We need a lid for the underside of a winch housing. Take z from the lowest plane allowed and x from the centre. The body above is 40.5 x 20.4 mm and meets the lid at z 6. Its spigot, round-ended with radius 8.85 about x ±10.1, reaches down to z 4.8 but is missing from x 5.5 to 12.5. A 0.7 mm seal ring lies round it. A 17 mm motor at x 8.8 ends at z 4.0, and its tags at z 2.4. Four 2 mm screws at (±18, ±8) have heads 3.8 mm across and 1.66 high, which must stay above z 0. Two 1.5 mm wires leave the +x end at z 3.2 in a rubber grommet, already soldered on when the lid is fitted. Expect splashes and grit. Quantity: 1,500 a year.

The wires are attached before the lid goes on, so a closed hole will not do. I open the lead's notch to the seam, 4.6 mm wide and flared 3 degrees. The mould's core can then form it without a slide, and the grommet drops in. The wall behind it is flat, to seat the grommet's flange.

PA6-GF30 is moulded with a floor 1.3 mm thick, whose top at z 1.9 clears the motor's tags by 0.5 mm. Corner notches sink the screw heads to a seat at z 1.66, flush with z 0, and round pads inside keep the floor thick above them.

The seal lies in a rebate 0.52 mm deep, which squeezes it 26%. Where the spigot is missing, two pads widen the ledge under the ring inward to y 8.6. The lead's notch cuts 5 mm out of the same ledge, so the lid alone does not seal there. I ask the grommet's designer to close this gap: from radius 8.95 about x 10.1 outward, clear of the spigot, the grommet is to fill the notch up to z 5.48 and carry the ring across; beyond radius 9.75 it is to fill it up to the seam, to keep grit out.

The part in build123d (millimetres):

```python
"""Bottom cover."""

import functools
import math
from build123d import *

CASE_L, CASE_W, CORNER_R = 40.5, 20.4, 1.2
COVER_Z = 0.6
LOWER_SEAM = 6.0
DRAFT = 0.6
COVER_DRAFT = 2.0
COVER_EDGE_R = 0.7
WALL = 1.3
ROOM_X, ROOM_R = 10.1, 8.95  # the round-ended room inside the cover
LOWER_SPIGOT_Z = 4.8
SPIGOT_GAP_X, SPIGOT_GAP, GAP_PAD_Y = 9.0, 7.0, 8.6  # beside the motor the lower spigot is left out, and pads of the cover back the seal
REBATE_R = 9.75
REBATE_H = 0.52
SCREW_X, SCREW_Y = 18.0, 8.0
SCREW_SEAT = 1.66
SCREW_CLEAR = 2.3
NOTCH_R = 2.1
LEAD_IN = 0.3
TOP_PLAY = 0.15
EXIT_Z = 3.2
NOTCH_W = 4.6
NOTCH_Z = 2.15
NOTCH_DRAFT = 3.0
GROMMET_SEAT = 18.4
SCREWS = [(sx * SCREW_X, sy * SCREW_Y) for sx in (-1, 1) for sy in (-1, 1)]


def level(z):
    return Plane.XY.offset(z)


def round_ended(r):
    """The plan that the cover's room, the spigot and the seal share."""
    return SlotCenterToCenter(2 * ROOM_X, 2 * r)


def rebate(seam, way):
    """The seat of a case seal, from a seam up (1) or down (-1) into a cover."""
    with BuildPart() as seat:
        with BuildSketch(level(seam)):
            round_ended(REBATE_R)
        extrude(amount=way * REBATE_H)
    return seat.part


def lead_notch(grow=0.0):
    """The notch in the bottom cover's end wall, open to the seam; grown, it is the body of the grommet."""
    bottom, top, half = NOTCH_Z - grow, LOWER_SEAM + grow, NOTCH_W / 2 + grow
    flare = (top - bottom) * math.tan(math.radians(NOTCH_DRAFT))
    with BuildPart() as notch:
        with BuildSketch(Plane.YZ.offset(GROMMET_SEAT)) as section:
            Polygon((-half, bottom), (half, bottom), (half + flare, top), (-half - flare, top), align=None)
            fillet(section.vertices().group_by(Axis.Y)[0], EXIT_Z - bottom)
        extrude(amount=CASE_L / 2 - GROMMET_SEAT)
    return notch.part


@functools.cache
def cover_room():
    """The hollow of the bottom cover."""
    with BuildPart() as room:
        with BuildSketch(level(LOWER_SEAM)):
            round_ended(ROOM_R)
        extrude(amount=COVER_Z + WALL - LOWER_SEAM, taper=DRAFT)
        with Locations((GROMMET_SEAT, 0, 0)):  # flat seat for the grommet
            Box(CASE_L, CASE_W, LOWER_SPIGOT_Z - TOP_PLAY, align=(Align.MIN, Align.CENTER, Align.MIN), mode=Mode.SUBTRACT)
        with BuildSketch(level(COVER_Z)):  # pads that keep the wall over the screw notches
            with Locations(SCREWS):
                Circle(NOTCH_R + 0.9)
        extrude(amount=SCREW_SEAT + WALL - COVER_Z, mode=Mode.SUBTRACT)
        with BuildSketch(level(LOWER_SEAM)):  # pads in the spigot's gaps
            with Locations(*[(SPIGOT_GAP_X, side * (GAP_PAD_Y + WALL / 2)) for side in (-1, 1)]):
                Rectangle(SPIGOT_GAP - 2 * LEAD_IN, WALL)
        extrude(amount=LOWER_SEAM - COVER_Z, dir=(0, 0, -1), taper=-DRAFT, mode=Mode.SUBTRACT)
        add(rebate(LOWER_SEAM, -1))
    return room.part


def cover_body():
    with BuildPart() as body:
        with BuildSketch(level(LOWER_SEAM)):
            RectangleRounded(CASE_L, CASE_W, CORNER_R)
        extrude(amount=COVER_Z - LOWER_SEAM, taper=COVER_DRAFT)
        fillet(body.edges().group_by(Axis.Z)[0], COVER_EDGE_R)
    return body.part


@functools.cache
def make_bottom_cover():
    with BuildPart() as cover:
        add(cover_body())
        with BuildSketch():  # open corner notches for the screw heads
            with GridLocations(2 * (SCREW_X + NOTCH_R), 2 * (SCREW_Y + NOTCH_R), 2, 2):
                RectangleRounded(4 * NOTCH_R, 4 * NOTCH_R, NOTCH_R)
        extrude(amount=SCREW_SEAT, mode=Mode.SUBTRACT)
        with BuildSketch(level(SCREW_SEAT)):
            with Locations(SCREWS):
                Circle(SCREW_CLEAR / 2)
        extrude(amount=LOWER_SEAM - SCREW_SEAT, taper=DRAFT, mode=Mode.SUBTRACT)
        add(cover_room(), mode=Mode.SUBTRACT)
        add(lead_notch(), mode=Mode.SUBTRACT)
    return cover.part


result = make_bottom_cover()
```
